- One of two feet under a truck's plastic control deck. They hold the deck in place and let it come off for service.
- Datum: the front face of an upright steel bulkhead (distances forward) and the axis of an M6 screw that comes through it from behind.
- Deck: 4 mm ABS, sloping at 45°. Its underside is 4.3 mm above the axis at 115 mm forward, and rises toward the bulkhead.
- Support: a 5 mm steel rest standing crosswise, 94 mm forward, top edge 9.3 mm below the axis.
- Overhead: a fixed cover plate 25 mm above the axis, from 53 mm forward back to the bulkhead.
- The deck is lifted off the rest and drawn forward.
- Load: hands pressing on the buttons and display.
- 600 a year.

Hands push the deck down and back, so the foot hooks over the rest and butts against the bulkhead, and one screw keeps it there. A notch 6 mm deep and 6 mm wide drops over the 5 mm rest, with a chamfer on its front edge to find it.

To come off, the deck must rise almost 6 mm. The tail's top is therefore only 15 mm above the screw axis, which leaves 10 mm under the cover plate.

I cut it from 15 mm ABS sheet. It is the same plastic as the deck, so it bonds well, and the sloping edge gives about 61 × 15 mm of glue face. The thickness also leaves room for a heat-set M6 insert in an 8 mm hole, 16 mm deep, in the end that meets the bulkhead. The profile is flat, so one cut round the outline does all but that hole.

The part in build123d (millimetres):

```python
"""Deck cheek. Its tail passes under the cover plate with room to lift the notch off its rest.

Drawn lying flat, from the truck's nose and floor: x runs back, with the bulkhead's front face at 306,
and y runs up, with the screw's axis at 1308. The names keep the truck's own axes:
Y, also in under_deck(y), is the distance back, and Z the height.
"""

import math
from build123d import *

LEFT = (-1, 0, 0)
WALL_FRONT = 191
COVER_T = 4
RIB_T = 15
INSERT_HOLE = (8, 16)
DECK_Y = 106
DECK_Z = 1233
DECK_SLOPE = 45
DECK_SCREW_Z, DECK_CHEEK_H = 1308, 30
DECK_REST_Y, DECK_REST_T, DECK_HOOK = 212, 5, 6  # a notch in each cheek hooks over a rest on the side wall
BULKHEAD_Y = 311
BULKHEAD_T = 5
BULKHEAD_FACE = BULKHEAD_Y - BULKHEAD_T
TOP_PLATE_Y = 246


def bore(at, way, d, depth):
    """A round hole from a point along a direction."""
    add(Solid.make_cylinder(d / 2, depth, Plane(at, z_dir=way)), mode=Mode.SUBTRACT)


def under_deck(y, gap=0):
    """Height of the deck's underside above y, less a gap."""
    slope = math.radians(DECK_SLOPE)
    return DECK_Z + (y - DECK_Y) * math.tan(slope) - (COVER_T + gap) / math.cos(slope)


DECK_CHEEK_Z = DECK_SCREW_Z - DECK_CHEEK_H / 2

front, peak, foot, top, half = WALL_FRONT, TOP_PLATE_Y - 12, DECK_CHEEK_Z, DECK_CHEEK_Z + DECK_CHEEK_H, DECK_REST_T / 2 + 0.5
notch = [(DECK_REST_Y - half - 3, foot), (DECK_REST_Y - half, foot + 3), (DECK_REST_Y - half, foot + DECK_HOOK),
         (DECK_REST_Y + half, foot + DECK_HOOK), (DECK_REST_Y + half, foot)]
with BuildPart() as cheek:
    with BuildSketch():
        Polygon((front, foot), *notch, (BULKHEAD_FACE, foot), (BULKHEAD_FACE, top), (peak + 9, top), (peak, under_deck(peak)), (front, under_deck(front)), align=None)
    extrude(amount=RIB_T)
    bore((BULKHEAD_FACE, DECK_SCREW_Z, RIB_T / 2), LEFT, *INSERT_HOLE)

result = cheek.part
```
